Behind the slide of a mechanical press, a beam between the frame's two mild-steel side plates, 610 mm apart, holds the stop screw that halts the rear end of the knockout bar. The M16 screw stands upright at mid-span, is reset in height for every die, and is pushed up with 10 kN as often as 37 times a minute. From its axis, the slide's guides lie 54 mm in front and stiffening plates on the side plates begin 23 mm behind, while in height the beam has 68 mm, from the bar's highest level up to bolts that are drawn out rearward; the yearly need is 40.

The screw can pass through the beam itself, so the load bends the beam without twisting it. I use flat bar of 50 x 40 mm, standing 50 mm high, sawn to 610 mm and welded between the side plates.

The threaded hole lies where the bending is greatest and leaves 24 mm of the 40 mm width. That section has a modulus of 24 x 50² / 6 = 10,000 mm³. Even with hinged ends the stress would be 10,000 x 610 / 4 / 10,000 = 153 MPa, and the welded ends bring it to about half. S235 bears that as a single push and welds readily to the frame.

The push comes up to 37 times a minute, though, so fatigue decides. Beside the hole about 76 MPa comes and goes, and the hole's edge doubles it, to 76 MPa either side of the mean; drilled S235 stands about 100 MPa. The end welds carry 10,000 x 610 / 8 = 762,500 N mm. Fillets with a 7 mm throat, on the three sides that a torch can reach, would see about 46 MPa, and they last only up to about 26 MPa. The square ends as drawn allow nothing better, so before welding, both ends must be bevelled 15 mm deep at 45° along the top and bottom edges, and the bevels filled. The bar then has 762,500 / (40 x 50² / 6) = 46 MPa at the weld's edge, where about 52 MPa is allowed.

With the screw in the middle, 40 mm of width ends 3 mm short of the stiffening plates. The M16 thread runs through the full 50 mm, so the screw can be set up or down and locked with a nut. The beam is painted with the frame.

The part in OpenSCAD (millimetres):

```openscad
// Rear bridge. The origin is on the screw's axis at the beam's underside,
// 11 mm above the bar's highest level; x runs from plate to plate, y to the rear.

$fn = 96;

PLATE_IN = 305;
BRIDGE = [794, 50, 30];
REAR_BRIDGE_W = 40;
eps = 0.01;

difference() {
    translate([-PLATE_IN, -REAR_BRIDGE_W / 2, 0])
        cube([2 * PLATE_IN, REAR_BRIDGE_W, BRIDGE[1]]);

    // the stop screw over the knockout bar's rear end
    translate([0, 0, -eps])
        cylinder(d = 16, h = BRIDGE[1] + 2 * eps);
}
```
